This housing joins a derailleur's links to its chain cage. Datum: cage shaft's axis and hanger face; x forward, y up, z outboard, mm.

- Shaft 8.94, collar 12.5 at z 21 to 22; spring cap's hub at z 3.15.
- Cage spring: 1.8 wire, 23 outside, to z 19.8; leg to z 23.9 at radius 11, 114°. Arbor 17.
- Clutch from z 22.1: friction halves, flange radius 10.3, 2.8 high, with two opposite gaps for 3.5 N m; spring over them 20.8 across.
- Plug M24x1, z 32.2 to 36; skirt 22.4, seated at z 29.5.
- Cage's stop screw: head 7, radius 18.7, z 3 to 7; stops at 250° and 59°; blows to 2.5 J.
- Link pins 4.42 through (-24.5, 24.7, 35) and (-29, 12.6, 19), along (0, 0.80, -0.60); forks 3 to 17.5, and 0 to 17.
- Outer stop screw's tip: at (-38.4, 19.3, 24.9).
- Return spring: 9.2 across, hooked on the second pin, 8.5 along it from the point given.
- Cover: on the face at z 36.5; its peg, 3 across, reaches down to z 34 at (-8, 17).

Keep it light. Frost, grease; 100,000 yearly.

Two round chambers, a leaning nose and a low mass suit a moulding in PA6-GF30, at about half the density of aluminium. The tool opens along the shaft, and a slide forms the nose for the link pins. The neck is cored from behind to keep the walls even.

A floor from z 19.9 to 22.1 separates the spring from the clutch. The shaft's collar rests in a recess in it, at z 20.9, and the shaft bears over 17.6 mm. The post round the shaft is 17 mm across at its root, as the spring's last turn asks.

Two opposite ribs stand in the gaps of the friction halves. They take the 3.5 N m as a couple, 3.5 / (2 x 9.5 mm) = 184 N each, so the shaft gets no side force.

The rib for the cage's stop screw is 4.5 mm high and runs back into the neck, which backs it up against the blow. It may have nothing to spare, so samples should be tried cold. Bearing and pin holes are reamed, and the plug's thread is tapped.

CAD program (CadQuery, mm):

```python
"""Lower knuckle."""

from math import acos, atan2, cos, degrees, radians, sin, tan
import cadquery as cq

SLANT = 37
SLIDE_DRAFT = 0.8
PIN_A, PIN_B = cq.Vector(-23.5, -38.5, 27.5), (-4.5, 20)  # rear outer pin on the body; rear inner pin from it
LINK_L = 60
HIGH = -9
END_PLAY = 0.12
HOLE_D = 4.5
OUTER_H = 20
OUTER_FORK = (3, 17.5)
EYE_R = 5.8
LIMIT_X = (18, 44.5)
LIMIT_TIP = 9
INNER_FORK = 17
INNER_PLAY = 0.25
SHAFT_AT, NOSE_X = cq.Vector(60.3, -57.5, 0), 1.3  # the shaft from the bolt; the neck's end from the front outer pin
BARREL_R, BARREL_BACK, BARREL_FRONT, FRONT_R = 14.5, 3.3, 36.5, 13.8
KNUCKLE_FACE, KNUCKLE_RIM = [(30, BARREL_FRONT), (-14, BARREL_FRONT, 18), (-40, 17.5)], 0.7  # a bevel for the rim's rounding
CHAMBER_R, FLOOR, POST_R = 12.3, (19.9, 20.9), 7.25
NOSE_POCKET = [(-8, -3.6), (2.5, -3.2, 3), (6.3, 1.5, 2), (6.3, 6.1, 1), (-8, 6.4)]
COVER_PEG = (-8, 17)
SHAFT_D = 9
SHAFT_COLLAR_D = 12.5
CLUTCH_Z = 22.1
SLEEVE_D = 16
RING_T = 0.5
RING_ROOM_R, RING_KEY_ARC, RING_KEY_H = 10.65, 26, 2.9  # two opposite ribs in the ring's gaps take the torque as a couple
PLUG_D = 24
PLUG_PITCH = 1
PLUG_FOOT = 29.5
PLUG_TAP, PLUG_DRILL = 31.8, 30.2  # how far tap and drill go in
COIL_R = 10.6
COIL_WIRE = 1.8
LEG_R = 3
LEG_L = 2
LEG_ANGLE = 130
ARBOR_R = 8.5
STOP_R = 18.7
STOP_ANGLE = 250
STOP_HEAD_R = 3.5
STOP_RIB, STOP_RIB_H = [(-STOP_HEAD_R, -3, 0.6), (-STOP_HEAD_R, 3.5), (-24, 3), (-24, 0), (-9, -3.6, 8)], 4.5  # it runs back into the neck
REAR = cq.Location(PIN_A) * cq.Location((0, 0, 0), (1, 0, 0), -90 - SLANT)  # the linkage's frame on the upper knuckle
PIN_C = cq.Vector(LINK_L * cos(radians(HIGH)), LINK_L * sin(radians(HIGH)), 0)
FRONT = cq.Location(SHAFT_AT * -1) * REAR * cq.Location(PIN_C)  # and on the lower knuckle
RING_KEY = LEG_ANGLE - degrees(LEG_R / COIL_R)  # the first rib stands over the cage spring's upper leg
RING_KEYS = [cq.Location((0, 0, CLUTCH_Z), (0, 0, 1), RING_KEY + turn) for turn in (0, 180)]
GARTER_BORE = SLEEVE_D + 2 * RING_T
OUTER_SEAT = (OUTER_FORK[0] + END_PLAY, OUTER_FORK[1] - END_PLAY)
INNER_SEAT = (INNER_PLAY, INNER_FORK - INNER_PLAY)
NECK_X = FRONT.toTuple()[0][0] + NOSE_X


def turned(corners, angle):
    """Corners turned about the origin."""
    c, s = cos(radians(angle)), sin(radians(angle))
    return [(x * c - y * s, x * s + y * c, *r) for x, y, *r in corners]


def outline(corners, round_end=0):
    """A face from corners. With round_end they run anticlockwise, and tangents to a circle about the origin close them."""
    points = [cq.Vector(c[0], c[1], 0) for c in corners]
    if round_end:
        angles = [atan2(p.y, p.x) + way * acos(round_end / p.Length) for p, way in ((points[0], -1), (points[-1], 1))]
        first, last = (cq.Vector(round_end * cos(a), round_end * sin(a), 0) for a in angles)
        edges = [cq.Edge.makeLine(a, b) for a, b in zip([first, *points], [*points, last])]
        edges.append(cq.Edge.makeTangentArc(last, last - points[-1], first))
        wire = cq.Wire.assembleEdges(edges)
    else:
        wire = cq.Wire.makePolygon(points, close=True)
    face = cq.Face.makeFromWires(wire)
    for point, (_, _, *radius) in zip(points, corners):
        if radius:
            corner = min(face.Vertices(), key=lambda v: (v.Center() - point).Length)
            face = face.fillet2D(radius[0], [corner])
    return face


def inset(corners, distance):
    """Anticlockwise corners with every side moved inward; the roundings, all convex, keep their centres."""
    result = []
    for i, (x, y, *radius) in enumerate(corners):
        (x0, y0), (x1, y1) = corners[i - 1][:2], corners[(i + 1) % len(corners)][:2]
        a = cq.Vector(y0 - y, x - x0, 0).normalized()
        b = cq.Vector(y - y1, x1 - x, 0).normalized()
        shift = (a + b) * (distance / (1 + a.dot(b)))
        result.append((x + shift.x, y + shift.y, *(r - distance for r in radius)))
    return result


def loft(low, high):
    """A ruled solid between two outlines, each given as (face, z)."""
    return cq.Solid.makeLoft([face.moved(cq.Location((0, 0, z))).outerWire() for face, z in (low, high)], True)


def prism(corners, plane, offset, length, draft=0):
    """An outline on an offset plane, extruded along its normal or, for a negative length, against it; it narrows by draft."""
    if draft:
        end = inset(corners, slope(abs(length), draft))
        solid = loft((outline(corners), 0), (outline(end), length))
    else:
        solid = cq.Solid.extrudeLinear(outline(corners), cq.Vector(0, 0, length))
    return solid.moved(cq.Location(cq.Plane.named(plane)) * cq.Location((0, 0, offset)))


def lathed(corners):
    """A profile (radius, z) revolved about z."""
    profile = outline(corners).moved(cq.Location(cq.Plane.named("XZ")))
    return cq.Solid.revolve(profile, 360, cq.Vector(0, 0, 0), cq.Vector(0, 0, 1))


def rectangle(x0, x1, y0, y1, *radius):
    return [(x0, y0, *radius), (x1, y0, *radius), (x1, y1, *radius), (x0, y1, *radius)]


def slope(length, angle):
    return length * tan(radians(angle))


def rim(part, rise):
    """The edges round the faces that look toward +z."""
    front = [face.Edges() for face in part.faces().vals() if face.normalAt().z > rise]
    return [edge for edge in part.edges().vals()
            if sum(any(edge.isSame(other) for other in edges) for edges in front) == 1]


def bore(top, d, depth):
    """A hole drilled down from a height, which ends in the drill's point."""
    return lathed([(0, top - depth - 0.3 * d), (d / 2, top - depth), (d / 2, top + 1), (0, top + 1)])


def leg_slot(mouth, floor, end, draft=0.5):
    """The seat of one leg of the cage spring, which slides in from the chamber's mouth and hooks over a rounded edge of its floor."""
    way, half = (1 if end < floor else -1), COIL_WIRE / 2 + 0.1
    near, far = way * (LEG_R - half), way * (LEG_R + half)
    slot = prism(rectangle(COIL_R - half, COIL_R + half, far, -near, 0.3), "XY", end, mouth - end, -draft)
    edge = prism(rectangle(near, -3 * far, floor, floor - 10 * way, LEG_R - half), "YZ", COIL_R - 2, 4)
    return slot.cut(edge).moved(cq.Location((0, 0, 0), (0, 0, 1), LEG_ANGLE))


def behind(drop):
    """All that lies more than drop behind the lower knuckle's face."""
    profile = [*KNUCKLE_FACE, (KNUCKLE_FACE[-1][0], 0), (KNUCKLE_FACE[0][0], 0)]
    return prism(profile, "XZ", -80, 120).moved(cq.Location((0, 0, -drop)))


def knuckle_hollow():  # cores out the neck from behind
    front = outline([(6, 9), (-11, 25.5, 25), (NECK_X + 2.6, 27.5), (NECK_X + 2.6, 17.5), (-11.5, 15, 9), (-9.5, 4)])
    back = outline([(8, 9.5), (-5.8, 23.5, 40), (NECK_X + 2, 57), (NECK_X + 2, 5.3), (-12, 5.3, 2), (-10, 0)])
    return (
        cq.Workplane(obj=loft((front, BARREL_FRONT - 2), (back, BARREL_BACK - 0.5)))
        .intersect(behind(2.6))
        .cut(lathed([(0, 0), (CHAMBER_R + 1.6, 0), (CHAMBER_R + 2.1, BARREL_FRONT), (0, BARREL_FRONT)]))
        .cut(prism([(-5, -30), (9.8, -30), (8.6, 8.7, 7), (-5, 8.7)], "XY", -20, 40).moved(FRONT))
    )


def nose_pockets():  # core out the outer eye from behind
    plan = prism(NOSE_POCKET, "XY", 0, OUTER_H)
    return [plan.intersect(prism(rectangle(-9, 9, z, z + 3.6), "YZ", -9, 16, SLIDE_DRAFT)).moved(FRONT) for z in (5.7, 11.3)]


def spring_chamber():
    ring = lathed([(POST_R, BARREL_BACK), (CHAMBER_R, BARREL_BACK), (CHAMBER_R - 0.2, FLOOR[0], 0.2), (ARBOR_R, FLOOR[0], 1)])
    return ring.fuse(leg_slot(BARREL_BACK, FLOOR[0], FLOOR[0] + LEG_R + LEG_L - COIL_WIRE / 2 + 0.2))


def front_lug():
    """The nose that carries the two front pins, with the stop for the high screw."""
    x, (outer_low, outer_high), (inner_low, inner_high) = LIMIT_X[1] - LINK_L, OUTER_SEAT, INNER_SEAT
    high_stop = turned([(x + 6, LIMIT_TIP, 2), (x - 2.5, LIMIT_TIP, 1), (x - 2.5, LIMIT_TIP + 4.5, 2)], HIGH)
    seats = [(-8, outer_low), (7, outer_low), (7, inner_low), (28, inner_low), (28, inner_high), (9, inner_high), (9, outer_high), (-8, outer_high)]
    eye = [(NOSE_X, -6), (NOSE_X + 6, -5.5, 5.4), (NOSE_X + 5, 3), (NOSE_X, 3)]
    nose = [(NOSE_X, -6), (-4.7, -5.8, 5.7), (-4.9, 9.5, 2), *high_stop, (-9.3, 25.3, 5), (NOSE_X, 25.7)]
    lug = (
        cq.Workplane(obj=prism(nose, "XY", 0, OUTER_H))
        .intersect(prism(seats, "YZ", NOSE_X, -22, SLIDE_DRAFT))
        # Fork for the return spring; only its lower cheek reaches out to the screw
        .cut(prism(rectangle(7.8, 30, 3.5, 13.7), "YZ", NOSE_X - 22, 22, SLIDE_DRAFT))
        .cut(prism([(-4.9, 3), (-20, 3), (-20, 12), (-2, 12)], "XY", 4, 15))
        .cut(prism([(-9.8, 8), (-20, 8), (-20, 30), (-9.3, 30), (-9.3, 25.3), (-9.8, 14, 4), (-4, 8)], "XY", 12, 8))
        .union(prism(eye, "XY", outer_low, outer_high - outer_low))
    )
    return lug.val().moved(FRONT)


def lower_knuckle_moulding():
    seat, key_r, core = SHAFT_COLLAR_D / 2 + 0.25, GARTER_BORE / 2 + 0.2, (PLUG_D - PLUG_PITCH) / 2 - 0.1
    link_room = [(0, EYE_R + 0.5), (EYE_R + 0.5, EYE_R + 0.5, 5.8), (EYE_R + 1.3, -14), (0, -14)]
    front = outline([(-10, 28.5, 24), (NECK_X - 2, 31.3), (NECK_X - 2, 16), (-13.4, 12.3, 8)], FRONT_R)
    back = outline([(-4.3, 25.5, 40), (NECK_X - 2, 70), (NECK_X - 2, 3), (-15, 3, 4)], BARREL_R)
    knuckle = cq.Workplane(obj=loft((front, BARREL_FRONT + 0.5), (back, BARREL_BACK))).intersect(behind(0))
    knuckle = knuckle.newObject(rim(knuckle, 0.6)).chamfer(KNUCKLE_RIM)

    stop_at = cq.Location((0, 0, 0), (0, 0, 1), STOP_ANGLE) * cq.Location((STOP_R, 0, 0), (0, 0, 1), 45)
    knuckle = (
        knuckle
        .intersect(prism(rectangle(NOSE_X, 100, -100, 100), "XY", OUTER_SEAT[1], -200).moved(FRONT))
        .union(front_lug())
        .cut(prism(link_room, "XY", OUTER_SEAT[0], -20).moved(FRONT))
        .union(prism(STOP_RIB, "XY", BARREL_BACK, STOP_RIB_H, 1).moved(stop_at))
        .cut(lathed([(0, BARREL_BACK), (SHAFT_D / 2 - 0.15, BARREL_BACK), (SHAFT_D / 2 - 0.35, FLOOR[1]), (seat, FLOOR[1]), (seat + 0.1, CLUTCH_Z),
                     (RING_ROOM_R - 0.1, CLUTCH_Z), (RING_ROOM_R, PLUG_FOOT), (core - 0.1, PLUG_FOOT), (core, BARREL_FRONT), (0, BARREL_FRONT)]))  # clutch chamber
    )
    key = [(r, way * slope(r, RING_KEY_ARC / 2)) for r, way in ((key_r, -1), (core, -1), (core, 1), (key_r, 1))]
    for place in RING_KEYS:
        knuckle = knuckle.union(prism(key, "XY", 0, RING_KEY_H, 0.6).moved(place))
    knuckle = knuckle.cut(knuckle_hollow()).cut(spring_chamber())
    for pocket in nose_pockets():
        knuckle = knuckle.cut(pocket)
    return knuckle.cut(cq.Workplane("XY", origin=(*COVER_PEG, BARREL_FRONT)).circle(1.6).extrude(-4))


pins = cq.Workplane("XY").pushPoints([(0, 0), PIN_B]).circle(HOLE_D / 2).extrude(OUTER_H, both=True)

result = (
    lower_knuckle_moulding()
    .cut(bore(BARREL_FRONT, PLUG_D - PLUG_PITCH, BARREL_FRONT - PLUG_DRILL))
    .copyWorkplane(cq.Workplane("XY", origin=(0, 0, BARREL_FRONT)))
    .cboreHole(SHAFT_D, PLUG_D, BARREL_FRONT - PLUG_TAP)
    .cut(pins.val().moved(FRONT))
)
```
